- Stores the fibre, splices and optical tubes of a test module above its circuit board, and steadies six soldered cans.
- Datum: the lower of two fixing holes on the board's middle line; the other is 24 mm higher. Heights count from the board's component face.
- To store: ten splice sleeves 2.4 x 40 mm, four tubes 3 x 40 mm, and loops of 0.9 mm fibre, nowhere bent under 30 mm radius.
- Cans: 6 mm across, axes at height 3, x 17, 28 and 36 on both sides. Bodies run from 14 mm below the datum up to it, then step down to 4 mm, with fibres leaving upward. Pigtails mustn't pull on their solder joints.
- Shields under the tray are 6 mm high.
- Two ports take fibres at x -38.5 and 13, 83.4 mm above the datum, height 11.
- Room: 93.4 mm wide between the latch recesses, from 58 mm below the datum to the ports, up to height 23 at the middle.
- Wound by hand. No side slides in the mould.
- 4,000 a year.

The 30 mm bend decides the plan: an oval race round a hub of that radius. Draft takes 0.16 mm off the hub's top, but a 0.9 mm fibre's centre still runs at 30.3 mm. Overall the race is 93 x 133 mm.

The 14 tubes lie in four lanes on each straight side, two deep, held by slotted combs. Eight fingers, 1.2 mm thick, keep the loops down and leave about 3 mm beside the hub's line for slipping fibre in.

The floor is 1.5 mm thick and clears the shields by 0.3 mm. Below it hang two ribs. One cradles the cans' bodies, and the other is a fork just beyond their shoulders, so a tug on a pigtail ends there. Openings let the pigtails rise through the floor.

I mould it in PC-ABS. Windows under the fingers let the mould form them without slides. Two posts with sunk screws fix it through the board.

The model, in FreeCAD:

```python
"""Fibre tray.

z runs up the board and y is height. The brief's datum hole is at x 0, z 158, and the board's component face at y 41.
"""

import math
import FreeCAD as App
import Part
from FreeCAD import Vector


def pair(x, z):
    return [(-x, z), (x, z)]


def both(xs):
    return [s * x for s in (-1, 1) for x in xs]


DRAFT = 1
SMALL_CLEAR_D = 2.4
BOARD_T = 1.6
PORTS = (-38.5, 13)
ACQ_Y = 39.4
ACQ_TOP = ACQ_Y + BOARD_T
TRAY_SCREWS = [(0, 158), (0, 182)]
CAN_D = 6
CAN_Z = 144
CAN_BODY = 14
DIODE_X = 17
LASER_X = (28, 36)
TRAY_Y, TRAY_T, TRAY_R, TRAY_H, HUB_R, HUB_L = 47.3, 1.5, 46.5, 10.5, 30, 35  # no fibre bends tighter than the hub
TRAY_FLOOR, TRAY_TOP = TRAY_Y + TRAY_T, TRAY_Y + TRAY_H
LANE_Z = 149
LANE_L = 40
LANES = (31.8, 35.7, 39.6, 43.3)
FINGER, FINGER_ANGLES = (12, 5, 1.2), (25, 60, 120, 155)  # these keep the loops down
SPLICE_D = 2.4
TUBE_D = 3
LANE_D = (SPLICE_D, TUBE_D, SPLICE_D, SPLICE_D)
UPPER = [(x, TRAY_FLOOR + d * 1.5) for x, d in zip(LANES, LANE_D)]
COUPLER = UPPER[1]


def outline(points, y):
    """A closed polygon through each (x, z) at height y."""
    return Part.makePolygon([Vector(x, y, z) for x, z in points + points[:1]])


def rectangle(w, h, y):
    return outline([(-w / 2, -h / 2), (-w / 2, h / 2), (w / 2, h / 2), (w / 2, -h / 2)], y)


def inset(y0, y1, draft):
    return abs(y1 - y0) * math.tan(math.radians(draft))


def spread(body, places):
    """Copies of a body at each (x, z)."""
    return Part.makeCompound([body.translated(Vector(x, 0, z)) for x, z in places])


def block(places, w, h, y0, y1, draft=0):
    plan = rectangle(w, h, y0)
    if draft:
        d = 2 * inset(y0, y1, draft)
        body = Part.makeLoft([plan, rectangle(w - d, h - d, y1)], True)
    else:
        body = Part.Face(plan).extrude(Vector(0, y1 - y0, 0))
    return spread(body, places)


def post(places, d, y0, y1, draft):
    body = Part.makeCone(d / 2, d / 2 - inset(y0, y1, draft), abs(y1 - y0), Vector(0, y0, 0), Vector(0, y1 - y0, 0))
    return spread(body, places)


def slab(points, y0, y1):
    """That outline and its mirror image."""
    return Part.makeCompound([
        Part.Face(outline([(side * x, z) for x, z in points], y0)).extrude(Vector(0, y1 - y0, 0))
        for side in (1, -1)
    ])


def slot(r, length, y):
    z0, z1 = LANE_Z, LANE_Z + length
    return Part.Wire([
        Part.LineSegment(Vector(-r, y, z0), Vector(-r, y, z1)).toShape(),
        Part.Arc(Vector(-r, y, z1), Vector(0, y, z1 + r), Vector(r, y, z1)).toShape(),
        Part.LineSegment(Vector(r, y, z1), Vector(r, y, z0)).toShape(),
        Part.Arc(Vector(r, y, z0), Vector(0, y, z0 - r), Vector(-r, y, z0)).toShape(),
    ])


def racetrack(r, length, y, draft):
    top_r = r - inset(y, TRAY_TOP, draft)
    return Part.makeLoft([slot(r, length, y), slot(top_r, length, TRAY_TOP)], True)


def fingers(length, width, r, y0, y1, draft=0):
    """Rectangles that end at radius r, round both ends of the tray."""
    finger = block([(r - length / 2, 0)], length, width, y0, y1, draft).Solids[0]
    return Part.makeCompound([
        finger.rotated(Vector(0, 0, 0), Vector(0, 1, 0), -way * angle).translated(Vector(0, 0, z))
        for z, way in ((LANE_Z, -1), (LANE_Z + LANE_L, 1))
        for angle in FINGER_ANGLES
    ])


def finger_windows():
    """The mould rises through the tray's floor to form the fingers' undersides."""
    return fingers(FINGER[0] + 0.5, FINGER[1] + 1, TRAY_R - 1.1, TRAY_Y, TRAY_TOP - FINGER[2], DRAFT)


def make_fibre_tray():
    """A closed race for the tubes, fibre loops and spare turns; ribs under it hold the cans."""
    end, axis = LANE_Z + LANE_L, ACQ_TOP + CAN_D / 2
    hub = (
        racetrack(HUB_R, HUB_L, TRAY_FLOOR, DRAFT)
        .cut(racetrack(HUB_R - TRAY_T, HUB_L, TRAY_FLOOR, -DRAFT))
        .cut(block(pair(28.5, end + 26.5), 43, 69, TRAY_FLOOR, TRAY_TOP, -DRAFT))  # the pigtails pass the hub's upper end on both sides
    )
    race = racetrack(TRAY_R, LANE_L, TRAY_Y, DRAFT).cut(racetrack(TRAY_R - TRAY_T, LANE_L, TRAY_FLOOR, -DRAFT))
    tray = (
        race.fuse(hub)
        .cut(slab([(8, 166), (28, 166), (28, end - 5), (38, end - 5), (38, 201), (26, 218), (8, 218)], TRAY_FLOOR, TRAY_Y))  # here they rise through the floor
        .cut(block([(PORTS[0] + 3.5, 218), (PORTS[1] + 1.5, 233)], 6, 14, TRAY_FLOOR, TRAY_TOP, -DRAFT))  # ways out to the ports
        .fuse(fingers(FINGER[0] + 0.6, FINGER[1], TRAY_R - 0.7, TRAY_TOP - FINGER[2], TRAY_TOP))
        .cut(finger_windows())
    )
    for z in (LANE_Z + 8, end - 12):
        tray = tray.fuse(block(pair((TRAY_R + HUB_R - TRAY_T) / 2, z), TRAY_R - HUB_R, 2.4, TRAY_FLOOR, COUPLER[1] + 0.5, 0.5))
        for x, d in zip(LANES, LANE_D):
            tray = tray.cut(block(pair(x, z), d + 0.04, 4, TRAY_FLOOR, TRAY_TOP, -0.5))
    for z, d in ((CAN_Z + 5, CAN_D), (CAN_Z + CAN_BODY + 0.9, CAN_D - 1.9)):  # a cradle on the cans' bodies, and a fork at their shoulders
        cans = Part.makeCompound([
            Part.makeCylinder(d / 2, 3, Vector(x, axis, z - 1.5))
            for x in both((DIODE_X, *LASER_X))
        ])
        tray = tray.fuse(block([(0, z)], 2 * LASER_X[1] + 10, 1.8, TRAY_Y, axis + 0.5, DRAFT)).cut(cans)
    screw = Part.makeCylinder(SMALL_CLEAR_D / 2, TRAY_Y - ACQ_TOP, Vector(0, ACQ_TOP, 0), Vector(0, 1, 0))
    return (
        tray.fuse(post(TRAY_SCREWS, 7.8, TRAY_Y, ACQ_TOP, DRAFT))
        .cut(post(TRAY_SCREWS, 4.8, ACQ_TOP + 3, TRAY_FLOOR, -DRAFT))
        .cut(spread(screw, TRAY_SCREWS))
        .removeSplitter()
    )


result = make_fibre_tray()
Part.show(result)
```
